A rubber hardness gauge uses two identical gear wheels. One drives the pointer's pinion; the other, on a sprung arbor, takes up the play between the teeth.

- Both mesh with the pointer's pinion: 11 teeth, module 0.3, 20°, shifted out 0.4 module, 10.35 mm away.
- The driving wheel shares its arbor with a 14-tooth, module 0.3 pinion on a rack. A rack travel of 2.50 mm must turn the pointer once, within 1%.
- Each arbor has a 2.52 mm seat in front of a shoulder, with 1.7 mm of length free.
- The pointer's pinion has teeth from 0.4 mm behind that shoulder to 1.9 mm in front.
- A pillar's near side is 9.4 mm from the driving wheel's axis.
- During assembly, a 2 mm peg 5 mm from the axis must hold the wheel.
- A sudden lift-off puts up to 17 N mm on the arbor.
- With two per gauge, we need 16,000 a year.

The centre distance fixes the tooth count: 2 x 10.35 / 0.3 - 11 = 58. One pointer turn then takes π x 0.3 x 14 x 11 / 58 = 2.502 mm of rack, within 0.1%. The pinion is shifted out by 0.4 module, so the wheel is shifted in by the same amount to keep that distance. It comes out 17.76 mm across and passes the pillar by 0.5 mm.

The blanks are stamped from C260 brass sheet and the bore is reamed. Being flat, they can be stacked, and the teeth of many are hobbed in one pass.

At 1.5 mm thick, the wheel fits the arbor's 1.7 mm. The pinion's teeth overlap it by 0.4 mm on each side, so end play does not narrow the contact. The 2.5 mm bore is a press fit on the seat and carries the torque.

Five 3 mm holes on a 5 mm radius receive the peg. They also lighten the wheel, and the rim outside them is still 1.7 mm wide.

CAD program (build123d, mm):

```python
"""Wheel."""

from math import acos, cos, degrees, pi, radians, sin, tan
from build123d import *

MODULE, PRESSURE_ANGLE, BACKLASH = 0.3, 20, 0.03
SHIFT = 0.4  # the pinions are shifted out, the wheels in
WHEEL_TEETH = 58
WHEEL_T, WHEEL_BORE = 1.5, 2.5
WHEEL_HOLE_D, WHEEL_HOLE_R, WHEEL_HOLES = 3, 5, 5


def polar(r, angle):
    return (r * cos(radians(angle)), r * sin(radians(angle)))


def gear(teeth, shift, z):
    """The section of an involute gear at height z, with a tooth on +x."""
    pitch_r = MODULE * teeth / 2
    base_r, root_r, tip_r = pitch_r * cos(radians(PRESSURE_ANGLE)), pitch_r + (shift - 1.25) * MODULE, pitch_r + (shift + 1) * MODULE
    foot_r, thickness = max(base_r, root_r), MODULE * (pi / 2 + 2 * shift * tan(radians(PRESSURE_ANGLE))) - BACKLASH

    def involute(r):
        roll = acos(min(base_r / r, 1))
        return tan(roll) - roll

    def flank(r, tooth, side):
        half = thickness / (2 * pitch_r) + involute(pitch_r) - involute(r)
        return polar(r, 360 * tooth / teeth + side * degrees(half))

    with BuildSketch(Plane.XY.offset(z)) as face:
        with BuildLine():
            for tooth in range(teeth):
                for side in (-1, 1):
                    ThreePointArc([flank(r, tooth, side) for r in (foot_r, (foot_r + tip_r) / 2, tip_r)])
                    if root_r < base_r:
                        Line(flank(root_r, tooth, side), flank(base_r, tooth, side))
                RadiusArc(flank(tip_r, tooth, -1), flank(tip_r, tooth, 1), -tip_r)
                RadiusArc(flank(root_r, tooth, 1), flank(root_r, tooth + 1, -1), -root_r)
        make_face()
    return face.sketch


with BuildPart() as wheel:
    extrude(gear(WHEEL_TEETH, -SHIFT, 0), WHEEL_T)
    Hole(WHEEL_BORE / 2)
    with PolarLocations(WHEEL_HOLE_R, WHEEL_HOLES):
        Hole(WHEEL_HOLE_D / 2)

result = wheel.part
```
